The moving plate of a spring-applied holding brake. Springs push it on a friction disc; a magnet pulls it back 0.12 mm, or 0.27 mm when worn. Angles are in the magnet's frame, radii from the shaft's axis.

- Magnet: Ø67 face; its inner pole, radius 10.5 to 17.2, works at about 1.2 T.
- Springs: four of 64 N, Ø5.3, on radius 29.8 at 35°, 145°, 215° and 325°.
- Friction disc: touches from radius 20.5 to 26. The plate takes half of the 4.8 N m braking torque.
- Fixed spacers, Ø6.2, on radius 29.5 at 64°, 184° and 304°: the only parts that can guide it.
- Shaft: Ø19.5, turning.
- A fixed wire duct passes at 270°: 18.3 mm wide, inner face 27.9 mm out, inner corners R1.
- Housing bore: Ø70. No oil may reach the disc.
- 12,000 needed yearly.

The plate is part of the magnet's circuit, so it is soft, low-carbon DC01, blanked and then ground on both faces, since the gap is only 0.12 mm.

Flux sets the thickness. The inner pole has 583 mm² at 1.2 T, and all of it must spread outward through the plate at radius 17.2. With 4 mm that section is 432 mm², at 1.6 T. With 3 mm it would be 2.2 T, beyond what the steel carries.

The outside matches the magnet's 67 mm. Three notches, 6.5 mm wide and open outward, slide on the 6.2 mm spacers. They also take the torque: 2.4 N m at 29.5 mm is 81 N, or 27 N each.

A cut 19.2 mm wide and 27.5 mm from the axis passes the duct with about 0.4 mm to spare. The bore of 21.5 mm clears the shaft by 1 mm. Phosphate protects the plate without oil.

The part in build123d (millimetres):

```python
"""Armature. Three notches guide it on the spacers and take the braking torque."""

from build123d import *

BRAKE_D = 67
BRAKE_BOLT_R = 29.5
WAY_W, WAY_Y, WAY_CORNER = 19.2, 27.5, 1.2
ARMATURE_T = 4
ARMATURE_BORE = 21.5
SPACER_D = 6.2
SPACER_PLAY = 0.3
SPACER_ANGLE = 64


def brake_outline(*sides):
    """The brake's rim, with a wire way above (1) or below (-1)."""
    with BuildSketch() as outline:
        Circle(BRAKE_D / 2)
        with Locations(*[(0, side * (WAY_Y + WAY_W / 2)) for side in sides]):
            RectangleRounded(WAY_W, WAY_W, WAY_CORNER, mode=Mode.SUBTRACT)
    return outline.sketch


with BuildPart() as armature:
    with BuildSketch():
        add(brake_outline(-1))
        Circle(ARMATURE_BORE / 2, mode=Mode.SUBTRACT)
        with PolarLocations(BRAKE_BOLT_R + 3, 3, SPACER_ANGLE):
            SlotCenterToCenter(6, SPACER_D + SPACER_PLAY, mode=Mode.SUBTRACT)
    extrude(amount=ARMATURE_T)

result = armature.part
```
